This part turns air pressure into rod force and closes an air cushion near each end of the stroke.

- Bore 63; stops 102.5 mm apart, for 75.5 mm of travel. Each stop touches between diameters 52.5 and 62.
- Cushion seals: one 1.2 mm behind each stop, its lip 26.4 mm free, made for a 28 mm boss. It must close about 21 mm before the stop. The pocket behind is 28.6 mm wide at least, and ends 26.7 mm (front) or 30.2 mm (rear) behind the stop.
- Trapped air must absorb up to 43 J, so spare volume at the ends is harmful.
- Rod: 20 f7, end tapped M12, with an O-ring 5 to 7 mm from its end. Bolt M12x45, 25 N m, head 18 x 12.
- Rings: seal 63x53x7, magnet 62x55x4, guide 63x60x6.
- Load up to 8.6 kN, in a hard stop.
- 30,000 a year.

Hollow faces would add volume to the cushions and weaken them, so the piston is solid: a 6061-T6 forging. The rear boss is turned first and held while lands, grooves and rod socket are cut together.

The body is 102.5 − 75.5 = 27 mm wide. A 28 mm boss, 24 long, stands on each face. Its nose tapers and reaches 26.4 mm in diameter 2.2 mm from the tip, so the seal closes 24 − 2.2 − 1.2 = 20.6 mm before the stop.

The front boss doubles as a 20 mm socket for the rod and its O-ring. The rear one hides the bolt head in a 20 mm well. The bolt grips 27 mm and leaves 18 in the rod. Its preload, 25 / (0.2 × 0.012) = 10.4 kN, stays above the 8.6 kN of a hard stop.

The guide ring's groove is at the rear, far from the rod's bush. Lands of 62.4 mm stay off the bore.

The part in build123d (millimetres):

```python
"""Piston."""

from build123d import *

BORE = 63
EDGE = 0.5
PISTON_D, PISTON_W = 62.4, 27
SPEAR_D, SPEAR_L, NOSE_D, NOSE_L, NOSE_EDGE = 28, 24, 26, 7, 1
SPEAR = [(NOSE_D - 2 * NOSE_EDGE, 0), (NOSE_D, NOSE_EDGE), (SPEAR_D, NOSE_L), (SPEAR_D, SPEAR_L)]  # a cushion boss, from its tip
WEAR_Z, WEAR_W, MAGNET_Z, MAGNET_W, PACKING_Z, PACKING_W = 2.5, 6.2, 11, 4.2, 17.5, 7.2
WEAR_ROOT = 60
MAGNET_ROOT = 55
PACKING_ROOT = 53
BOLT_HOLE = 13
BOLT_WELL = 20
ROD_D = 20


def half_section(*corners):
    """The sketch of a round feature, from (diameter, z) corners."""
    with BuildSketch(Plane.XZ) as sketch:
        with BuildLine():
            Polyline([(d / 2, z) for d, z in corners], close=True)
        make_face()
    return sketch.sketch


def band(inner, outer, z, width):
    """The sketch of a plain ring or groove."""
    return half_section((inner, z), (outer, z), (outer, z + width), (inner, z + width))


tip = PISTON_W + SPEAR_L
with BuildPart() as piston:  # solid, as a hollow in either face would weaken that end's air cushion
    revolve(half_section((BOLT_WELL, -SPEAR_L), *[(d, z - SPEAR_L) for d, z in SPEAR], (PISTON_D, 0),
                         (PISTON_D, PISTON_W), *[(d, tip - z) for d, z in reversed(SPEAR)],
                         (ROD_D + 2 * EDGE, tip), (ROD_D, tip - 3 * EDGE), (ROD_D, PISTON_W), (BOLT_HOLE, PISTON_W),
                         (BOLT_HOLE, 0), (BOLT_WELL, 0)))
    revolve(band(WEAR_ROOT, BORE, WEAR_Z, WEAR_W), mode=Mode.SUBTRACT)
    revolve(band(MAGNET_ROOT, BORE, MAGNET_Z, MAGNET_W), mode=Mode.SUBTRACT)
    revolve(band(PACKING_ROOT, BORE, PACKING_Z, PACKING_W), mode=Mode.SUBTRACT)

result = piston.part
```
